Along the left leading edge of a drone's body, an upper and a lower skin of 0.61 mm sheet meet edge to edge with a 0.2 mm gap, which widens between about 330 and 570 mm out from the centreline, to 4.9 mm at 425. This part joins them from inside. It is fixed to the lower skin first, and the upper skin is then lowered onto it. From the nose on the centreline, the edge passes 200 mm out and 182 mm aft, then 425 and 610, and ends at the wing seam 700 out and 1,135 aft, rising about 48 mm on the way. The section is a round nose throughout. A matching part begins at the centreline, and a rib closes the body at the seam. The joint carries air pressure and skin shear in salt air. Yearly need: 12.

The two edges only butt, so the joint needs a lap behind both. The strip reaches about 13 mm above and below the parting line. That gives each skin a bonding land, and the upper skin finds its place as it comes down.

It lies inside the nose with a 0.12 mm glue line, so its outer face copies the skins' inner face. At 0.38 mm it is thinner than the skins, since it bridges only the gap and the load passes through the glue on both sides. Where the gap widens, a groove 0.73 mm deep is left outside the strip, with bare metal at its bottom; once the upper skin is bonded, it is filled flush with epoxy and painted over with the skins.

The edge curves in plan and in height, which a folded strip cannot follow. It is drawn over a punch from 5052-H32 and trimmed. The ends stop 6 mm from the centreline and 10 mm from the seam, clear of the matching part and the closing rib.

Toward the seam the strip lies up to about 425 mm behind its own x axis. The model's trimming box is therefore 1,000 mm deep and reaches 500 mm behind that axis. A box of 700 mm would reach only 350 mm and cut the strip off about 573 mm out instead of 690, so some 225 mm of the joint would have no lap.

The model, in build123d:

```python
"""Body nose strip. Is bonded into the lower skin's leading edge, and gives the upper skin its lap."""

import math
from bisect import bisect
from build123d import *

CHORD_Z = 545  # the wings' chord plane above the floor
ROOT_X = 700
TIP_X = 3020
ROOT_LE, ROOT_CHORD, LE_SWEEP, TE_SWEEP = 1125, 1105, 36.5, 26.7
WEDGE, STRAIGHT, NOSE_POWER, FOIL_PEAK, CAMBER = 0.1, 0.66, 2.2, 0.6, 0.11  # a section of 12 %, a wedge from 66 % of the chord on
REFLEX, REFLEX_X, REFLEX_BLEND = 7, 1450, 48  # behind the rear spar the wing turns up by this angle, from nothing at the root to all of it at this station, over this length
LINES = [  # x, leading edge, trailing edge, aerofoil above and below, hump above and below
    (0, -10, 3160, 178, 192, 174, 105),
    (100, 42, 3112, 170, 182, 160, 101),
    (200, 172, 2945, 150, 156, 126, 92),
    (275, 295, 2700, 131, 130, 90, 76),
    (350, 440, 2420, 113, 106, 47, 48),
    (425, 600, 2282, 99, 89, 17, 20),
    (500, 765, 2228, 87, 78, 4, 5),
    (575, 930, 2206, 78, 72, 0, 0),
    (650, 1068, 2210, 71, 69, 0, 0)]
WATERLINE = [(-20, 496), (200, 511), (600, 533), (1000, 544), (1100, CHORD_Z)]  # y and z of the parting between the skins
HUMP_LENGTH, HUMP_PEAK, HUMP_EDGE = 2100, 0.29, 0.003
STATION_PITCH = 25
BOND = 0.12
NOSE_GAP = 0.2
UPPER, LOWER = 1, -1
NOSE_STRIP_T = 0.38
NOSE_LAP = 13
REAR_SPAR = 0.67
X, Y, Z = Vector(1, 0, 0), Vector(0, 1, 0), Vector(0, 0, 1)


def tan(degrees):
    return math.tan(math.radians(degrees))


def batten(rows, start=None, end=None):
    """A fair curve through (x, value) rows with the given end slopes; it runs on straight past the last row."""
    xs, ys = zip(*rows)
    steps = [b - a for a, b in zip(xs, xs[1:])]
    rates = [(b - a) / h for a, b, h in zip(ys, ys[1:], steps)]
    slopes = [rates[0] if start is None else start, *rates[1:], rates[-1] if end is None else end]
    for _ in range(40):
        for i in range(1, len(xs) - 1):
            a, b = steps[i - 1], steps[i]
            slopes[i] = (3 * (rates[i - 1] * b + rates[i] * a) - b * slopes[i - 1] - a * slopes[i + 1]) / (2 * (a + b))

    def value(x):
        if x >= xs[-1]:
            return ys[-1] + slopes[-1] * (x - xs[-1])
        i = max(bisect(xs, x) - 1, 0)
        t = (x - xs[i]) / steps[i]
        return (1 - t) ** 2 * ((1 + 2 * t) * ys[i] + t * steps[i] * slopes[i]) + t * t * ((3 - 2 * t) * ys[i + 1] + (t - 1) * steps[i] * slopes[i + 1])
    return value


ROOT_HEIGHT, TAPER = WEDGE * FOIL_PEAK * ROOT_CHORD, tan(TE_SWEEP) - tan(LE_SWEEP)
ROOT_LINE = (ROOT_X, ROOT_LE, ROOT_LE + ROOT_CHORD, ROOT_HEIGHT, ROOT_HEIGHT, 0, 0)
WING_SLOPES = (tan(LE_SWEEP), tan(TE_SWEEP), WEDGE * FOIL_PEAK * TAPER, WEDGE * FOIL_PEAK * TAPER, 0, 0)
BATTENS = [batten([(row[0], row[k + 1]) for row in (*LINES, ROOT_LINE)], 0, slope) for k, slope in enumerate(WING_SLOPES)]
waterline = batten(WATERLINE, None, 0)


def reflex(x, aft):
    """How far the wing has turned up, at a distance behind its rear spar."""
    grown, aft = min(max((abs(x) - ROOT_X) / (REFLEX_X - ROOT_X), 0), 1), max(aft, 0)
    return tan(REFLEX) * grown ** 3 * (10 - 15 * grown + 6 * grown ** 2) * (aft ** 2 / (2 * REFLEX_BLEND) if aft < REFLEX_BLEND else aft - REFLEX_BLEND / 2)


def mould(x, s, side):
    """The inside of the skin at station x and chord fraction s."""
    le, te, above, below, hump_above, hump_below = (line(abs(x)) for line in BATTENS)
    y, fore = le + s * (te - le), max(1 - s / STRAIGHT, 0)
    q = min(max(te - y, 0) / HUMP_LENGTH, 1)
    foil = (1 - s) * math.sqrt(1 - fore ** NOSE_POWER) / FOIL_PEAK
    hump = (math.sqrt(q + HUMP_EDGE) - math.sqrt(HUMP_EDGE)) * (1 - q) ** 2 / (HUMP_PEAK - math.sqrt(HUMP_EDGE) / 2)
    height = foil * above + hump * max(hump_above, 0) if side == UPPER else foil * below + hump * max(hump_below, 0)
    return Vector(x, y, waterline(y) + CAMBER * (te - le) * s * fore ** 2 + reflex(x, (s - REAR_SPAR) * (te - le)) + side * height)


def normal(x, s, side):
    step = 0.0002
    along = mould(x, min(s + step, 1), side) - mould(x, max(s - step, 0), side)
    return (mould(x + 1, s, side) - mould(x - 1, s, side)).cross(along).normalized() * side


def skin_point(x, s, side, out=0.0, plate=0.0):
    """The point in station x that lies `out` outside the mould line; a rib `plate` thick keeps that distance with both its edges."""
    n = normal(x, s, side)
    y = BATTENS[0](abs(x))
    way = Vector(0, n.Y * (1 - s), n.Z) if s else Vector(0, -1, waterline(y - 1) - waterline(y))  # the rims are trimmed along the parting in front and upright behind
    return mould(x, s, side) + Z * (side * NOSE_GAP / 2 * (not s)) + way * ((out - abs(n.X) * plate / 2) / way.dot(n))


def spline(points):
    return Edge.make_spline(points, parameters=list(range(len(points))))


def closed(*runs):
    """A closed wire of curves and corner points, joined by straight lines."""
    ends = [(run @ 0, run @ 1) if isinstance(run, Edge) else (Vector(run), Vector(run)) for run in runs]
    edges = []
    for run, (_, a), (b, _) in zip(runs, ends, ends[1:] + ends[:1]):
        edges += [run] * isinstance(run, Edge) + ([Edge.make_line(a, b)] if (b - a).length > 1e-4 else [])
    return Wire(edges)


def stations(x0, x1):
    return list(range(x0, x1 + 1, STATION_PITCH))


def seat(at, z, x=None):
    return Plane(origin=at, z_dir=z, x_dir=x).location


def frame_place(y):
    """A cross frame's place: its back face at y, its thickness and flanges forward."""
    return seat((0, y, 0), -Y, X)


NOSE_STRIPS = {"body": (stations(0, ROOT_X), 40), "wing": ([ROOT_X - 50, TIP_X + 50], LE_SWEEP)}  # stations, and the angle in plan from which the strip is pressed


def strip_place(which):
    """x along the leading edge, y up, z forward."""
    xs, turn = NOSE_STRIPS[which]
    return Pos(mould(xs[0], 0, UPPER)) * Rot(0, 0, turn) * frame_place(0)


def nose_layer(which):
    """A band round the inside of a leading edge, in its strip's coordinates."""
    def section(x):
        first = x if which == "body" else ROOT_X
        lap = (NOSE_LAP * FOIL_PEAK / BATTENS[2](x if which == "body" else TIP_X * 0.85)) ** 2 * STRAIGHT / NOSE_POWER
        rows = [(LOWER, k) for k in range(4, 0, -1)] + [(UPPER, k) for k in range(5)]
        runs = [[skin_point(first, lap * (k / 4) ** 2, side, -out) - Z * (NOSE_GAP / 2 * (not k)) for side, k in rows] for out in (BOND, BOND + NOSE_STRIP_T)]
        if which == "wing":  # the wing is a cone: each point lies on a straight line from root to tip
            tips = [[skin_point(TIP_X, lap * (k / 4) ** 2, side, -out) - Z * (NOSE_GAP / 2 * (not k)) for side, k in rows] for out in (BOND, BOND + NOSE_STRIP_T)]
            runs = [[a + (b - a) * ((x - ROOT_X) / (TIP_X - ROOT_X)) for a, b in zip(*pair)] for pair in zip(runs, tips)]
        return closed(spline(runs[0]), spline(runs[1][::-1]))
    return strip_place(which).inverse() * Solid.make_loft([section(x) for x in NOSE_STRIPS[which][0]], which == "wing")


def strip_ends(which):
    frame = Plane(strip_place(which))
    return [frame.to_local_coords(mould(x, 0, UPPER)).X for x in ((6, ROOT_X - 10) if which == "body" else (ROOT_X + 12, TIP_X - 12))]


which = "body"
hand = 1

layer, (start, end) = nose_layer(which), strip_ends(which)
with BuildPart() as strip:
    add(layer)
    with Locations(((start + end) / 2, 0)):
        Box(end - start, CHORD_Z, 1000, mode=Mode.INTERSECT)  # toward the seam the strip lies up to 425 behind its x axis
    if hand < 0:
        mirror(about=Plane.XZ, mode=Mode.REPLACE)

result = strip.part
```
